- Bearing face between the two flat, anodised aluminium bars of a knee joint.
- Datum: the pivot's axis.
- The gap between the bars is 1 mm. Both end in round eyes of 32 radius.
- A plain bush in the lower bar, 10 across, stands 0.5 into the gap.
- A 6 mm steel dowel, fixed in the upper bar 25 from the axis, crosses the gap. It runs in a curved slot in the lower bar, 6.6 wide.
- The knee turns through 133° at running speed. A push from the side tries to tilt one bar on the other.
- No grease, because clothes touch it; sweat gets in.
- Ten a year.

Tilt is what this washer has to resist, and the further out it bears, the smaller the force. It therefore covers the whole eye, with a radius of 32 mm. The lower bar's slot lies between 21.7 and 28.3 mm, so a disc that ended there would rub on its edge. At 32 it also bears on the 3.7 mm of metal outside.

Acetal slides dry on anodised aluminium and isn't harmed by sweat. The disc is laser cut from 1 mm sheet, which gives the thickness without machining.

The middle hole is 10.4 mm and sits round the end of the bush. A second hole, 6.3 mm, fits over the dowel. That makes the washer stay with the upper bar, so all the sliding happens on one face, against the lower bar.

The model, in FreeCAD:

```python
"""Knee washer."""

import FreeCAD as App
import Part
from FreeCAD import Vector

BUSH_D = 10
THRUST_T = 1
STOP_D = 6
KNEE_EYE_R = 32
KNEE_STOP_R = 25


def flat_piece(blank, thick, holes=()):
    """A blank on z = 0, with holes (points, diameter)."""
    for points, diameter in holes:
        for x, y in points:
            blank = blank.cut(Part.makeCylinder(diameter / 2, thick + 2, Vector(x, y, -1)))
    return blank


radius = KNEE_EYE_R
reach = KNEE_STOP_R

result = flat_piece(
    Part.makeCylinder(radius, THRUST_T),
    THRUST_T,
    [([(0, 0)], BUSH_D + 0.4), ([(reach, 0)], STOP_D + 0.3)],
)
Part.show(result)
```
